A small worm is driven by a gearmotor whose shaft sits inside the worm's hollow shank. The shank's wall is only 1 mm thick, too thin to hold a set screw. Design the part that holds it.

Datum: the shank's end. The shank is 4.97 mm in diameter and has a plain 2.05 mm cross hole at 1.75 mm. Under the hole lies the flat of the motor's 3 mm shaft, 1.0 mm off the axis. The set screw is M2 x 3. A bearing block that stands still begins at 3.8 mm, and the motor's face lies 1.1 mm beyond the shank's end. All of it turns in a 10.3 mm bore, at up to about 800 rpm and 0.275 N m. Greased and dry. 600 a year.

A plain ring is enough: 5 mm bore, 8 mm outside, 3.5 mm long, with one M2 thread through one wall at mid-length.

The outside follows from the screw. It stands on the flat 1.0 mm from the axis and is 3 mm long, so it ends at a radius of 4.0 mm, flush with the ring. Nothing sticks out in the 10.3 mm bore. The wall is then 1.5 mm, which gives nearly four turns of thread at 0.4 mm pitch.

The ring ends flush with the shank and stops 0.3 mm short of the bearing block, so it does not rub, yet it keeps the block from slipping off the shank.

I choose stainless 303 because it turns and taps cleanly at this size and does not rust under thin grease. The ring is turned and reamed from bar, and the thread is cut in a jig.

The part in CadQuery (millimetres):

```python
"""Worm collar. Its set screw goes through the worm's wall onto the flat of the motor's shaft.
The shank's end lies at z = -17.4, and z points from there toward the bearing block."""

import cadquery as cq

WORM_W = (-17.4, 6.1)
SHANK_D = 5
COLLAR_D = 8
COLLAR_W = (WORM_W[0], -13.9)
SET_SCREW_D = 2
SET_SCREW_W = sum(COLLAR_W) / 2

collar = (
    cq.Workplane("XY", origin=(0, 0, COLLAR_W[0]))
    .circle(COLLAR_D / 2)
    .circle(SHANK_D / 2)
    .extrude(COLLAR_W[1] - COLLAR_W[0])
)

set_screw_hole = (
    cq.Workplane("XZ", origin=(0, 0, SET_SCREW_W))
    .circle(SET_SCREW_D / 2)
    .extrude(-COLLAR_D)
)

result = collar.cut(set_screw_hole)
```
